Needed: 2,000 a year of a tubular link between a chuck's plunger and the screw that joins it to the lathe's drawbar. All lengths start at the shoulder in the plunger where the link's front end seats.

- Plunger: M38 x 1.5 socket, 22 mm deep. The link must be tightened with a spanner at its far end.
- Screw: M20 x 90 socket head, head 30 mm across and 20 mm high, free to turn. Its tip lies 178.2 mm from the shoulder. A 17 mm hexagon key reaches it from the front.
- Collar on the screw: front face at 117.2 mm, with dimples on a 14.5 mm radius. A 5 mm ball, backed by a spring 4.8 mm across and 13.2 mm long when fitted, must press into them from the link.
- Passage around the link: 60 mm.
- Load: 25 kN pull through the screw's head, repeated at every grip.
- Surroundings: grease and some coolant.

The pull enters at the screw's head and leaves at the M38 thread, so the wall between them sets the strength. A 31 mm bore clears the 30 mm head. At the thread root that leaves 272 mm², and 25,000/272 = 92 MPa, modest for tempered 42CrMo4. The part is turned from bar already tempered, then milled.

The length is 117 mm, 0.2 mm short of the collar, so the screw turns freely. The bore is 88.2 mm deep, which puts the screw's tip where it is wanted and leaves a 28.8 mm thick floor. A 20.5 mm hole passes the screw, with a 1 mm chamfer for the fillet under its head.

Spanner flats, 32 mm across and 13 mm long, are cut at the rear, where the section is thick. The detent hole, 5.2 mm across and 16 mm deep, lies at 90° to them. Under a flat it would break out, since it reaches 17.1 mm from the axis and the flats are at 16 mm.

The model, in FreeCAD:

```python
"""Draw sleeve."""

import math

import FreeCAD as App
import Part
from FreeCAD import Vector

CHAMFER = 1
SLEEVE_D, SLEEVE_L = 38, 117
SLEEVE_BORE, SCREW_HOLE_D, SEAT_CHAMFER = 31, 20.5, 1  # the chamfer clears the fillet under the screw's head
FLATS_AF = 32
FLATS_L = 13
FLATS_RUNOUT = 3
COLLAR_L = 25
COLLAR_GAP = 0.2
SCREW_L = 90
SCREW_OUT = 36
SLEEVE_FLOOR = SCREW_L - SCREW_OUT - COLLAR_L - COLLAR_GAP
DETENT_R = 14.5
DETENT_D = 5.2
DETENT_DEEP = 16
DETENT_ANGLE = 90

sleeve = Part.makeCylinder(SLEEVE_D / 2, SLEEVE_L)
sleeve = sleeve.makeChamfer(CHAMFER, [e for e in sleeve.Edges if isinstance(e.Curve, Part.Circle)])

seat_z = SLEEVE_L - SLEEVE_FLOOR
sleeve = sleeve.cut(Part.makeCylinder(SLEEVE_BORE / 2, seat_z))
sleeve = sleeve.cut(Part.makeCylinder(SCREW_HOLE_D / 2, SLEEVE_L))
sleeve = sleeve.cut(
    Part.makeCone(SCREW_HOLE_D / 2 + SEAT_CHAMFER, SCREW_HOLE_D / 2, SEAT_CHAMFER, Vector(0, 0, seat_z))
)

# spanner flats, their runout carried on past the sleeve's side
x, z = FLATS_AF / 2, SLEEVE_L - FLATS_L
profile = Part.makePolygon([
    Vector(x, -SLEEVE_D, SLEEVE_L),
    Vector(x, -SLEEVE_D, z),
    Vector(SLEEVE_D - x, -SLEEVE_D, z - 2 * FLATS_RUNOUT),
    Vector(SLEEVE_D - x, -SLEEVE_D, SLEEVE_L),
    Vector(x, -SLEEVE_D, SLEEVE_L),
])
flat = Part.Face(profile).extrude(Vector(0, 2 * SLEEVE_D, 0))
sleeve = sleeve.cut(flat)
sleeve = sleeve.cut(flat.rotated(Vector(0, 0, 0), Vector(0, 0, 1), 180))

angle = math.radians(DETENT_ANGLE)
detent_pos = Vector(DETENT_R * math.cos(angle), DETENT_R * math.sin(angle), SLEEVE_L - DETENT_DEEP)
sleeve = sleeve.cut(Part.makeCylinder(DETENT_D / 2, DETENT_DEEP, detent_pos))

result = sleeve.removeSplitter()
Part.show(result)
```
